A robot joint of 13 mm is swung by this part, which turns on the tube's axis, 3° for each degree of the joint. Datum: the axis at hinge level, z forward.

The hinge crosses 3.5 mm beside the axis. Its follower has two balls of 1.48 mm, 2.5 mm from the hinge, at −10° and +70° from straight back, counted toward the axis. One ball shall drive each way, with up to 100 N. The joint swings 46° both ways and must stop just beyond. Its play may be 1° in all.

The shaft runs in a 4 mm bearing, from z −6.5 to −4, with a shim ahead of it, drawn at 0.2 mm and picked from 0.05 to 0.35 mm to set the head's height. Behind is a 4 mm bore, then a square socket of 3.2 mm with 0.8 mm corners, from z −7.9 to −8.85, with an M1.6 screw from the rear.

The head turns in a 10.6 mm bore, under a nose bevelled at 45°, 2.95 mm from the hinge. On the hinge's side the bore ends at z −1.5, under two cheeks 6.1 mm apart. It runs greased; 80 a year.

Balls of 1.48 mm under 100 N need a hard surface, and the screw needs a soft thread. I use 16MnCr5: the head is case-hardened, the tail is not.

Two tracks leave a rib between them, and the balls straddle it. The rib is lapped with its follower to 0.002 mm a side; the tracks' outer walls stand clear. The face is a torus of 2.25 mm about the hinge, so the rib reaches past the balls' centres. From 4° of forward bend the outer track leans outward, by up to 50°, and the rib wraps the ball. Closed track ends stop the joint just past 46°.

The head is at most 10.3 mm across. Its outline falls away in three arcs, to stay inside the nose's bevel when the joint is bent far back and the next tube leans over it. With the joint straight or bent forward, the wide part stands up to 1.9 mm out of the bevel, where the next tube is well clear.

The shaft is turned and ground to 3.994 mm. It ends in a 3.19 mm square, 0.95 mm long, with an M1.6 thread 3.4 mm deep. The tracks are milled, the leaning part in a tilted set-up.

The part in FreeCAD (millimetres):

```python
"""Cam. Cam and output shaft in one; z = 0 is level with the hinge."""

import math
import FreeCAD as App
import Part
from FreeCAD import Vector

HINGE_X, HINGE_Z = 3.5, 40.3
SWING = 46  # each way from straight
CAM_RATIO = 3  # cam angle to joint angle
CLOSE = 0.006  # on the diameter: the journal is ground to suit its bearing, whose inner ring slides on
LEAD_IN = 0.3
KEY_SCREW_D = 1.6
KEY_DRILL = 1.25
PEG_ANGLES, PEG_ARM = (-10, 70), 2.5  # from straight back toward the cam's axis
PEG_BALL = 1.48
CAM_BEARING_BORE = 4  # 618/4: it bears 155 N at the joint's peak torque, and its static rating is 225 N
SHIM_RANGE = 0.15
TRACK_R, TRACK_OVERRUN, TRACK_RUN_OUT = 0.75, 0.3, 12
PEG_PLAY = 0.002  # the pegs straddle the rib between the tracks, and are lapped with it; the outer walls stand clear
TRACK_SPREAD = math.degrees((TRACK_R - PEG_BALL / 2 - PEG_PLAY) / PEG_ARM)
TRACK_ANGLES = (PEG_ANGLES[0] - TRACK_SPREAD, PEG_ANGLES[1] + TRACK_SPREAD)
UNDERCUT_FROM, UNDERCUT_TILT, UNDERCUT_ANGLE = 4, 50, 115  # from this bend on, the outer track leans outward, so that the rib wraps the ball
DISH_R = 2.25  # the face is a torus about the hinge
CAM_D, CAM_BACK, CAM_RIM, CAM_TOP = 10.3, -3.8, -1.8, 0.8
SNAIL_STEP, SNAIL_START, SNAIL_FILLET = 1.075, -170, 1.1  # the outline's radius falls by two steps, then by one
CREST_ANGLE, CREST_FROM, CREST_FOOT = 115, 0.45, -0.6  # the part of the centre post that carries the inner track's end
JOURNAL_D, RELIEF_W, RELIEF_D = CAM_BEARING_BORE - CLOSE, 0.5, 3.8
SQUARE, SQUARE_R, SQUARE_L, SQUARE_PLAY = 3.2, 0.8, 0.95, 0.01  # the tail, which the square socket drives
CAM_TAP_DEPTH = 3.4
CAM_DRILL_DEPTH = 4
APEX_Z = 29.7
SQUARE_FLOOR = 1.75
CAM_TAIL = APEX_Z + SQUARE_FLOOR + SHIM_RANGE - HINGE_Z
Z_AXIS = Vector(0, 0, 1)


def polar(radius, angle, z=0):
    return Vector(radius * math.cos(math.radians(angle)), radius * math.sin(math.radians(angle)), z)


def section(*points):
    """A half section, as (radius, z) corners, for revolving about z."""
    corners = [Vector(radius, 0, z) for radius, z in points]
    return Part.Face(Part.makePolygon(corners + corners[:1]))


def peg_centre(peg, bend):
    """Where a peg's ball lies on the cam when the joint is bent by so many degrees."""
    angle = math.radians(peg + bend)
    return polar(HINGE_X - PEG_ARM * math.sin(angle), CAM_RATIO * bend, -PEG_ARM * math.cos(angle))


def track_ends(peg):
    """Closed ends are the joint's stops; the inner track runs out over the crest."""
    return -SWING - TRACK_OVERRUN, SWING + (TRACK_OVERRUN if peg == TRACK_ANGLES[0] else TRACK_RUN_OUT)


def track_opening(peg, bend):
    """The way that a track is open: upward, and outward where the rib overhangs the outer peg."""
    tilt = math.radians(UNDERCUT_TILT if peg == TRACK_ANGLES[0] and bend > UNDERCUT_FROM else 0)
    return polar(math.sin(tilt), UNDERCUT_ANGLE, math.cos(tilt))


def spline(points, start, end):
    """A cubic spline through the points at unit steps of its parameter, with these derivatives at its ends."""
    second, last_but_one = points[0] + start / 3, points[-1] - end / 3
    inner = [p * 12 for p in points[1:-1]]
    inner[0] = inner[0] - second * 3
    inner[-1] = inner[-1] - last_but_one * 3
    diagonal = [7.0] + [8.0] * (len(inner) - 2) + [7.0]
    for k in range(1, len(inner)):
        factor = 2 / diagonal[k - 1]
        diagonal[k] -= 2 * factor
        inner[k] = inner[k] - inner[k - 1] * factor
    inner[-1] = inner[-1] / diagonal[-1]
    for k in range(len(inner) - 2, -1, -1):
        inner[k] = (inner[k] - inner[k + 1] * 2) / diagonal[k]
    poles = [points[0], second] + inner + [last_but_one, points[-1]]
    curve = Part.BSplineCurve()
    curve.buildFromPolesMultsKnots(poles, [4] + [1] * len(inner) + [4], [float(k) for k in range(len(points))], False, 3)
    return curve.toShape()


def track_section(peg, bend):
    """The section across a track: the envelope of the ball below, open above."""
    centre, opening = peg_centre(peg, bend), track_opening(peg, bend)
    ahead = peg_centre(peg, bend + 0.01) - peg_centre(peg, bend - 0.01)
    level = Vector(ahead.x, ahead.y, 0)
    across = ahead.cross(opening).normalize()
    up = (opening - ahead * (opening.dot(level) / ahead.dot(level))).normalize()
    balls = [peg_centre(peg, bend + k / 5) for k in range(-60, 61)]
    left, right = centre - across * TRACK_R, centre + across * TRACK_R
    floor = []
    for angle in range(150, 0, -30):
        point = centre + across * (TRACK_R * math.cos(math.radians(angle)))
        reach = [((ball - point).dot(up), TRACK_R ** 2 - (ball - point).cross(up).Length ** 2) for ball in balls]
        floor.append(point + up * min(height - math.sqrt(square) for height, square in reach if square > 0))
    rim = [p + up * (PEG_ARM - centre.z) for p in (right, left)]
    bottom = spline([left, *floor, right], up * (-TRACK_R / 2), up * (TRACK_R / 2))
    return Part.Wire([bottom, Part.makeLine(right, rim[0]), Part.makeLine(rim[0], rim[1]), Part.makeLine(rim[1], left)])


def track(peg, sections=47):
    start, end = track_ends(peg)
    wires = [track_section(peg, start + (end - start) * k / (sections - 1)) for k in range(sections)]
    return Part.makeLoft(wires, True, False, False, 8)


def track_end(peg, bend):
    """The round end of a track, a hair wider than the track."""
    radius = TRACK_R + 0.02
    ball = Part.makeSphere(radius, Vector(0, 0, 0), Z_AXIS, -90, 0, 360)
    end = ball.fuse(Part.makeCylinder(radius, 2 * PEG_ARM))
    centre = peg_centre(peg, bend)
    inward = peg_centre(peg, 0.95 * bend) - centre  # the seam faces the track, which cuts it away
    end.Placement = App.Placement(centre, App.Rotation(inward, Vector(0, 0, 0), track_opening(peg, bend), "ZXY"))
    return end


def snail():
    """The cam's outline, three tangent arcs: it falls away with the outer track, which keeps it inside the tube's bevel when the joint is bent far back."""
    radius = CAM_D / 2
    rim = Part.makeCircle(radius, Vector(0, 0, CAM_BACK), Z_AXIS, SNAIL_START, -90)
    flank = Part.makeCircle(radius - SNAIL_STEP, Vector(0, -SNAIL_STEP, CAM_BACK), Z_AXIS, -90, 90)
    heel = Part.makeCircle(radius - 2.5 * SNAIL_STEP, Vector(0, SNAIL_STEP / 2, CAM_BACK), Z_AXIS, 90, 205)
    corner = heel.valueAt(heel.LastParameter)
    step = Part.makeLine(corner, rim.valueAt(rim.FirstParameter))
    body = Part.Face(Part.Wire([rim, flank, heel, step])).extrude(Vector(0, 0, CAM_TOP - CAM_BACK))
    edges = [e for e in body.Edges
             if math.hypot(e.CenterOfMass.x - corner.x, e.CenterOfMass.y - corner.y) < 0.01]
    return body.makeFillet(SNAIL_FILLET, edges)


def square_tail(play=0):
    side = SQUARE - play
    box = Part.makeBox(side, side, SQUARE_L, Vector(-side / 2, -side / 2, CAM_TAIL))
    return box.makeFillet(SQUARE_R, [e for e in box.Edges if e.BoundBox.ZLength > SQUARE_L / 2])


journal, relief = JOURNAL_D / 2, CAM_BACK - RELIEF_W
shaft = section((0, CAM_TAIL), (journal - LEAD_IN, CAM_TAIL), (journal, CAM_TAIL + LEAD_IN), (journal, relief), (RELIEF_D / 2, relief),
                (RELIEF_D / 2, CAM_BACK), (0, CAM_BACK)).revolve(Vector(0, 0, 0), Z_AXIS, 360)
cam = snail().fuse(shaft).removeSplitter()

dish_in = Vector(HINGE_X - DISH_R, 0, 0)
dish_out = Vector(HINGE_X + math.sqrt(DISH_R ** 2 - CAM_RIM ** 2), 0, CAM_RIM)
dish = Part.Wire([
    Part.Arc(dish_in, Vector(HINGE_X, 0, -DISH_R), dish_out).toShape(),
    *Part.makePolygon([dish_out, Vector(2 * HINGE_X, 0, CAM_RIM), Vector(2 * HINGE_X, 0, DISH_R),
                       Vector(HINGE_X - DISH_R, 0, DISH_R), dish_in]).Edges,
])
cam = cam.cut(Part.Face(dish).revolve(Vector(0, 0, 0), Z_AXIS, 360))

crest = Part.makeBox(CAM_D, CAM_D, CAM_D, Vector(CREST_FROM - CAM_D, -CAM_D / 2, CREST_FOOT))
crest.rotate(Vector(0, 0, 0), Z_AXIS, CREST_ANGLE)
cam = cam.cut(crest)

outer, inner = TRACK_ANGLES
closed = [(peg, track_ends(peg)[k]) for peg, k in ((outer, 0), (outer, 1), (inner, 0))]
for end in closed:
    cam = cam.cut(track_end(*end))
for peg in TRACK_ANGLES:
    cam = cam.cut(track(peg))

around = Part.makeCylinder(JOURNAL_D, SQUARE_L, Vector(0, 0, CAM_TAIL))
cam = cam.cut(around.cut(square_tail(SQUARE_PLAY)))
cam = cam.cut(Part.makeCylinder(KEY_DRILL / 2, CAM_DRILL_DEPTH, Vector(0, 0, CAM_TAIL)))
cam = cam.cut(Part.makeCylinder(KEY_SCREW_D / 2, CAM_TAP_DEPTH, Vector(0, 0, CAM_TAIL)))

result = cam
Part.show(result)
```
